Rows of hanging flaps guard the front and rear of a mower deck. They let grass pass and catch stones thrown by a blade whose tips run at 92 m/s.

- Each row has seven flaps on a 12 mm rod, between skirts 570 mm apart.
- The blade's underside is 60 mm below the rod's axis, and the flap must cover it.
- Each flap swings on its own and falls back by its weight.
- It must not come off the rod sideways to the axis, even when bent.
- Depots replace them often, so they must be cheap.
- Wet grass, grit and knocks.
- 8,400 a year.

At 8,400 a year a small tool pays for itself, so the flap is sheared from strip and its eye is curled in the same piece. There is no hinge to weld. DC01 curls without cracking, and 2 mm gives about 135 g, enough to drop the flap after the grass has passed.

The flat hangs 73 mm below the rod's axis, 13 mm past the blade's underside.

The flap is 79 mm wide. Seven of them, evenly spread on an 81.2 mm pitch, span 566 of the 570 mm and leave 2.2 mm between neighbours, so they swing freely. They can slide along the rod, and at worst open one gap of 17 mm.

The eye has a 12.8 mm bore for play on the 12 mm rod. It curls through 280 degrees and leaves a mouth of about 5 mm, far too narrow for the rod to escape.

CAD program (CadQuery, mm):

```python
"""Flap."""

from math import cos, radians, sin
import cadquery as cq

FLAP_W = 79
FLAP_L = 73
FLAP_T = 2
FLAP_EYE = 6.4
FLAP_CURL = 280


def polar(r, angle):
    return r * cos(radians(angle)), r * sin(radians(angle))


result = (
    cq.Workplane("XZ")
    .moveTo(FLAP_EYE + FLAP_T, -FLAP_L)
    .lineTo(FLAP_EYE + FLAP_T, 0)
    .threePointArc(polar(FLAP_EYE + FLAP_T, FLAP_CURL / 2), polar(FLAP_EYE + FLAP_T, FLAP_CURL))
    .lineTo(*polar(FLAP_EYE, FLAP_CURL))
    .threePointArc(polar(FLAP_EYE, FLAP_CURL / 2), (FLAP_EYE, 0))
    .lineTo(FLAP_EYE, -FLAP_L)
    .close()
    .extrude(FLAP_W / 2, both=True)
)
```
